Inside a hydraulic tank, a tube takes the pump's oil up to a fitting in the lid. Positions are from the centre of the pump-side port's face, with x along that port's axis and z up.
- Lid port: face at (139, −84.3, 140.1), opening straight down.
- Both ports have 24° cones for 15 mm tube, which enters by 7. Each joint has a cutting ring and a nut 17 long that overlaps the port by 10; the nut must slide back clear of it.
- A baffle crosses the way at x = 25 to 28, its top at z = −22.9. The tube must not touch it.
- Flow 21.4 L/min, below 5 m/s.
- Pressure 160 bar, at worst 205.
- Mineral oil up to 60 °C.
- Yearly need: 300.

The two port axes miss each other by 84.3, so one bend can't join them. Two can: the tube leaves along x, turns 45° on the level towards the lid port's foot, then turns 90° straight up. On the level run its underside passes 15 above the baffle.

Hydraulic tube 15 x 2 in mild steel fits the ports. Its bore of 11 has 95 mm², so 357 cm³/s flows at under 4 m/s.

Both bends have a middle radius of 38, so one bending tool makes them. The outside of a bend stretches by 7.5/38, about 20%, and thins the wall to some 1.7. At 205 bar the stress there is 20.5 × 15 / (2 × 1.7) = 90 MPa, against a yield of 235.

The straight ends are 46 and 109 long. A nut slid back clear of its port reaches 24 from the tube's end, so it never meets a bend. The tube stays bare steel.

The model, in FreeCAD:

```python
"""Pressure tube. The origin is the centre of its pump-side end, 7 inside the port's face: the brief's x is 7 less than x here."""

import math

import FreeCAD as App
import Part
from FreeCAD import Vector

TANK_H = 435
GASKET_T, LID_T = 1, 3
LID_UNDER = TANK_H + GASKET_T
LID_TOP = LID_UNDER + LID_T
AXIS_X = -60
BELL_GASKET_T, BELL_RIM_T = 2, 30
MOTOR_Z = LID_TOP + BELL_GASKET_T + BELL_RIM_T
BELL_L = 143
PUMP_Z = MOTOR_Z - BELL_L
GEAR_W = 30
GEAR_CENTRES = 31.4
SIDE_PLAY = 0.05
BUSH_L = 22
PUMP_FLANGE_T = 20
PUMP_BODY_W = 90
PUMP_BODY_L = 2 * BUSH_L + GEAR_W + 4 * SIDE_PLAY
PUMP_MID_Y, PUMP_MID_Z = -GEAR_CENTRES / 2, -PUMP_FLANGE_T - PUMP_BODY_L / 2
INLET_X = 174
INLET_Y = -100
BULKHEAD_WASHER = (23, 37, 3)
BULKHEAD_DOWN = 31
TUBE_D, TUBE_WALL, TUBE_BEND_R, TUBE_SOCKET = 15, 2, 38, 7  # ISO 8434-1 15L
CHECK_L = 50
PX = Vector(1, 0, 0)

PUMP_AT = Vector(AXIS_X, 0, PUMP_Z)
GEARS_AT = PUMP_AT + Vector(0, PUMP_MID_Y, PUMP_MID_Z)
PUMP_OUTLET = Vector(PUMP_BODY_W / 2, 0, 0)
DELIVERY_AT = GEARS_AT + PUMP_OUTLET
BULKHEAD_AT = Vector(INLET_X, INLET_Y, LID_TOP + BULKHEAD_WASHER[2])
TUBE_START = DELIVERY_AT + Vector(CHECK_L - TUBE_SOCKET, 0, 0)
TUBE_RUN = BULKHEAD_AT + Vector(0, 0, TUBE_SOCKET - BULKHEAD_DOWN) - TUBE_START
TUBE_PATH = [
    Vector(0, 0, 0),
    Vector(TUBE_RUN.x + TUBE_RUN.y, 0, 0),
    Vector(TUBE_RUN.x, TUBE_RUN.y, 0),
    TUBE_RUN,
]


def bent_path(points, radius):
    """A wire through the points, with its corners rounded to radius."""
    edges = []
    start = points[0]
    for before, corner, after in zip(points, points[1:], points[2:]):
        way_in = (corner - before).normalize()
        way_out = (after - corner).normalize()
        half = way_in.getAngle(way_out) / 2
        setback = radius * math.tan(half)
        bend_start = corner - way_in * setback
        bend_end = corner + way_out * setback
        inward = (way_out - way_in).normalize()
        bend_mid = corner + inward * (radius / math.cos(half) - radius)
        edges.append(Part.LineSegment(start, bend_start).toShape())
        edges.append(Part.Arc(bend_start, bend_mid, bend_end).toShape())
        start = bend_end
    edges.append(Part.LineSegment(start, points[-1]).toShape())
    return Part.Wire(edges)


def rod(path, radius):
    """A solid round bar along the path."""
    profile = Part.Wire([Part.makeCircle(radius, TUBE_PATH[0], PX)])
    return path.makePipeShell([profile], True, False)


path = bent_path(TUBE_PATH, TUBE_BEND_R)
result = rod(path, TUBE_D / 2).cut(rod(path, TUBE_D / 2 - TUBE_WALL))
Part.show(result)
```
